Operators set a dispenser's glue pressure and suck-back at a small box beside its column. This is the box's body, on which all the air parts are piped before it goes on the machine.

Datum: bottom middle of the front, x toward the column, y rearward, z up.
- The bracket leaves room from x −31 to 37 and y −4 to 154, and closes the column side. Its floor is at z 1.5. The lid's underside is at z 180.5.
- M4 threads in the bracket's blocks, against which the walls are drawn: front x 0, z 15, in a face at y 1.5; rear x 0, z 15 and x 23.5, z 158, in faces at y 148.5.
- Lid screws, M3, at z 173.5: one through the left wall at y 13.5, one into the rear wall at x 0. The lid's left skirt hangs inside the wall, its face at x −27; its rear skirt hangs outside, its face at y 150.
- Front: gauge (36 neck, 41 bezel), throttle (M18, 31 knob), regulator (M12, 18.5 knob), rocker (19 x 13).
- Rear: two M12 unions.
- Inside: valve and ejector, each with two M3 threads 24 apart.
- 300 a year.

Piping on the bench needs an open side, and the bracket closes the column side anyway. So the shell is a U: a left wall of 150 x 177 mm, with front and rear bent up from it, each 57 mm wide. Two bends in 1.5 mm 5052-H32 make the whole body. It stops 2 mm under the lid.

The front is too narrow for two large dials side by side, so they stand in a column. The gauge is at z 133.5 and the throttle at z 84, which leaves 13.5 mm between bezel and knob. The small regulator and the upright rocker share the row below, about 8 mm apart. Round holes are 0.4 mm larger than the necks.

Valve and ejector are screwed to the left wall from outside, low down and facing the open side, where their ports can be reached. The rear wall has a 4.2 mm hole for a clinched M3 nut, so the lid's rear screw needs no loose nut.

The model, in OpenSCAD:

```openscad
// Air box shell.

$fn = 96;
eps = 0.01;

CLEARANCE_3 = 3.4;
CLEARANCE_4 = 4.5;
CLINCH_HOLE = 4.2;  // self-clinching nuts and standoffs M3
BOX_T = 1.5;
BOX_W = 57;
BOX_D = 150;
BOX_H = 182;
TRAY_X = [-32.5, 38.5];
LID_SCREW_Y = 13.5;
LID_SCREW_Z = 173.5;
GAUGE_Z = 133.5;
SUCK_BACK_Z = 84;
REGULATOR_AT = [-11, 37];
VALVE_SWITCH_AT = [14.5, 36.5];
GAUGE_NECK = 36;
SUCK_BACK_NECK = 18;
REGULATOR_NECK = 12;
BULKHEAD_NECK = 12;
VALVE_SWITCH_HOLE = [19, 13];
BOX_SCREW_Z = 15;
BOX_STAY_Z = 158;
AIR_IN_AT = [-11, 108];
AIR_OUT_AT = [4, 148];
// (y, z) on the left wall, screwed from outside, and the pitch of their screws
VALVE_AT = [100, 30];
EJECTOR_AT = [47, 12];
VALVE_SCREWS = 24;

SHELL_H = BOX_H - 3 * BOX_T - 0.5;
VALVE_HOLES = [for (p = [VALVE_AT, EJECTOR_AT], s = [-1, 1]) [p[0] + s * VALVE_SCREWS / 2, p[1]]];
SHELL_REAR_HOLES = [[0, BOX_SCREW_Z], [TRAY_X[1] - BOX_SCREW_Z, BOX_STAY_Z]];
LID_SIDE_SCREW = [LID_SCREW_Y, LID_SCREW_Z];
LID_REAR_SCREW = [0, LID_SCREW_Z];


// Plan of the bends, inset from the outside of the sheet; it runs on past the open side.
module bend_plan(inset) {
    r = 2 * BOX_T - inset;
    translate([-BOX_W / 2 + inset, inset])
        offset(r = r) offset(delta = -r)
            square([2 * BOX_W, BOX_D - 2 * inset]);
}

// Left wall with the front and rear flanges, bent at an inside radius of BOX_T.
module folded() {
    translate([0, 0, BOX_T])
        linear_extrude(SHELL_H)
            intersection() {
                translate([-BOX_W / 2, 0]) square([BOX_W, BOX_D]);
                difference() {
                    bend_plan(0);
                    bend_plan(BOX_T);
                }
            }
}

// Cuts a profile, drawn in (x, z), through the wall that starts at y.
module through_wall(y) {
    translate([0, y + BOX_T + eps, 0])
        rotate([90, 0, 0])
            linear_extrude(BOX_T + 2 * eps) children();
}

module front_holes(points, d) {
    through_wall(0)
        for (p = points) translate(p) circle(d = d);
}

module rear_holes(points, d) {
    through_wall(BOX_D - BOX_T)
        for (p = points) translate(p) circle(d = d);
}

// Points are (y, z).
module left_holes(points, d) {
    for (p = points)
        translate([-BOX_W / 2 - eps, p[0], p[1]])
            rotate([0, 90, 0]) cylinder(d = d, h = BOX_T + 2 * eps);
}

module front_window(at, size, radius) {
    through_wall(0)
        translate(at)
            offset(r = radius) offset(delta = -radius)
                square([size[1], size[0]], center = true);
}

// It carries the whole air circuit, which is piped on the bench through its open side.
module air_box_shell() {
    difference() {
        folded();
        front_holes([[0, GAUGE_Z]], GAUGE_NECK + 0.4);
        front_holes([[0, SUCK_BACK_Z]], SUCK_BACK_NECK + 0.4);
        front_holes([REGULATOR_AT], REGULATOR_NECK + 0.4);
        front_window(VALVE_SWITCH_AT, VALVE_SWITCH_HOLE, 1);
        rear_holes([AIR_IN_AT, AIR_OUT_AT], BULKHEAD_NECK + 0.4);
        front_holes([[0, BOX_SCREW_Z]], CLEARANCE_4);
        rear_holes(SHELL_REAR_HOLES, CLEARANCE_4);
        left_holes(concat([LID_SIDE_SCREW], VALVE_HOLES), CLEARANCE_3);
        rear_holes([LID_REAR_SCREW], CLINCH_HOLE);
    }
}

air_box_shell();
```
